Once per turn, an inductive sensor must see a mark on an aluminium tool disc. This part is the mark.

The disc's top face is the datum. At your place it has an M6 thread through 12 mm of plate, and nothing may stick out below. The sensor is an M12 type for flush mounting with 2 mm range; its face looks straight down from 67 mm above the datum, and the pin should pass it at 1 mm. When a neighbouring tool is changed, a machine spindle up to 130 mm across stands with its axis 62.5 mm from yours and its face 16.5 mm above the datum, so stay clear of it.

The disc turns at up to 180 degrees/s. No load beyond that; oil mist and chips. One per magazine, 300 a year.

An inductive sensor sees steel best, and its 12 mm face wants a target of about that size. Hexagon bar of C45, 12 mm across flats, would give both, and a spanner would grip it without any milling. But its corners reach 6.9 mm from the axis, which at the given place leaves room for a spindle of 2 x (62.5 - 6.9) = 111 mm at most. One of 130 mm would overlap the pin by 65 - 55.6 = 9.4 mm and strike it.

A slimmer pin alone is no cure, for that spindle reaches 65 - 62.5 = 2.5 mm past the pin's own axis. So I ask the disc's designer to move the thread 25 mm toward the disc's axis, and the designer of the guard that carries the sensor to move the sensor's hole with it. That puts the pin 72 mm from the spindle's axis. The hexagon would clear the spindle there by only 72 - 65 - 6.9 = 0.1 mm, so the pin is a 10 mm round bar of C45, which clears it by 72 - 65 - 5 = 2 mm.

At that place the pin's foot would hang 2 mm over the edge of the disc's spring recess, which is 4 mm deep, so I also ask the disc's designer for a 12 mm spot face there, level with the recess's floor. The pin is drawn to stand on it, so it must not be made before both designers have agreed: on the disc as given it would reach 70 - 67 = 3 mm past the sensor's face and strike the sensor.

Two milled flats, 8 mm apart, take the spanner. They end 10 mm below the top, so that the sensor sees a whole round face.

The length follows from the gap: 67 - 1 = 66 mm above the disc's top face, and with the 4 mm down to the spot face 66 + 4 = 70 mm. The top edge is chamfered, which leaves a flat face 9 mm across. A face smaller than the sensor's costs a little of the 2 mm range, and the gap of 1 mm leaves room for that.

Below sits a turned M6 stud, 7 mm long, so it ends 1 mm inside the 12 - 4 = 8 mm of plate left under the spot face. A relief under the shoulder lets the bar seat flat on the disc, which keeps the pin upright and the gap true. It is blackened against rust.

The part in build123d (millimetres):

```python
"""Home pin."""

from build123d import *

DISC_T = 12
DISC_TOP = 58
HOME_Z = 125
HOME_GAP = 1
DISC_RECESS_DEEP = 4  # the pin's spot face is level with the recess's floor
HOME_PIN_D, HOME_PIN_H, HOME_PIN_STUD = 10, HOME_Z - HOME_GAP - DISC_TOP + DISC_RECESS_DEEP, DISC_T - DISC_RECESS_DEEP - 1
HOME_PIN_FLATS = (8, 10, HOME_PIN_H - 20)  # across, height, lower end; the top stays round for the sensor
PITCH = {3: 0.5, 4: 0.7, 5: 0.8, 6: 1, 8: 1.25, 10: 1.5, 12: 1.75}
CUT = Mode.SUBTRACT


def turned(*profile, mode=Mode.ADD):
    """Revolves points of (diameter, z) about the z axis."""
    with BuildSketch(Plane.XZ) as section:
        Polygon(*[(d / 2, z) for d, z in profile], align=None)
    revolve(section.sketch, Axis.Z, mode=mode)


def flatted_bar(d, length, across, height, low):
    """Stands on z = 0, with a chamfer at the top and two flats for a spanner."""
    turned((0, 0), (d, 0), (d, length - 0.5), (d - 1, length), (0, length))
    for side in (-1, 1):
        with Locations((side * (across + d) / 2, 0, low + height / 2)):
            Box(d, d, height, mode=CUT)


def threaded_stud(d, length):
    """Hangs from z = 0, with a relief under the shoulder and a chamfer to below its root."""
    pitch = PITCH[d]
    turned((0, 0), (d - 1.5 * pitch, 0), (d - 1.5 * pitch, -2 * pitch), (d, -2 * pitch), (d, 0.8 * pitch - length), (d - 1.6 * pitch, -length), (0, -length))


with BuildPart() as pin:
    flatted_bar(HOME_PIN_D, HOME_PIN_H, *HOME_PIN_FLATS)
    threaded_stud(6, HOME_PIN_STUD)

result = pin.part
```
